Kitchen staff carry a robot's dirty-water tank to the sink with one hand. It needs a carrying handle that folds away under a lid. Sizes are in mm from the middle of the handle's hinge axis, which runs across the tank over its centre of mass.
- On each side a lug, 3.2 thick, has a 4.4 hole. The lugs' outer faces are 99.7 from the middle, and the tank's wall behind them is at 91.5.
- Full tank: 5 kg.
- Upright, leave at least 100 for the hand over the tank's cover, whose top is 14 above the axis.
- Folded to the rear, it lies on a rim 5.6 below the axis, between 100 and 114 from the middle on each side.
- Folded, it stays within the shut lid's inside, a circle of radius 178 whose centre is 22 ahead of the axis.
- It must go on and come off without loose parts.
- Wet, with detergent. 3,000 a year.

Only 14 mm is free on each side of the tank, so the handle is a single wire, 4 mm thick, with legs 106 mm from the middle. The legs are 130 mm long, which leaves about 114 mm over the cover for a hand.

With square corners, the folded bail would touch the surrounding circle. Corners of 34 mm radius keep it about 4 mm inside.

The ends turn inward as straight pins, 8 mm long. They pass through the lugs and stop 0.5 mm short of the tank's wall. To fit the bail, the legs are sprung apart by about 8 mm each, so it needs no loose pins or clips.

Half of a 5 kg tank is 24.5 N a side, and pulls at the lugs, 98 mm from the middle. With the load spread over a hand 80 mm wide, the middle of the grip bends with 24.5 × 78 = 1.9 N m, or 304 MPa on 6.3 mm³. Hard-drawn stainless 304 wire stays elastic at that.

The model, in build123d:

```python
"""Bail. About its hinge's axis; its ends are sprung into the lugs."""

from build123d import *

BAIL_D = 4
BAIL_Y = 106
BAIL_L = 130
BAIL_R = 34
BAIL_KNEE = 6
BAIL_PIN = 8

tip = BAIL_Y - BAIL_KNEE - BAIL_PIN
with BuildPart() as bail:
    with BuildLine() as path:
        FilletPolyline((0, tip), (0, BAIL_Y), (-BAIL_L, BAIL_Y), (-BAIL_L, -BAIL_Y), (0, -BAIL_Y), (0, -tip), radius=[BAIL_KNEE, BAIL_R, BAIL_R, BAIL_KNEE])
    with BuildSketch(Plane((0, tip, 0), z_dir=(0, 1, 0))):
        Circle(BAIL_D / 2)
    sweep(path=path.line)

result = bail.part
```
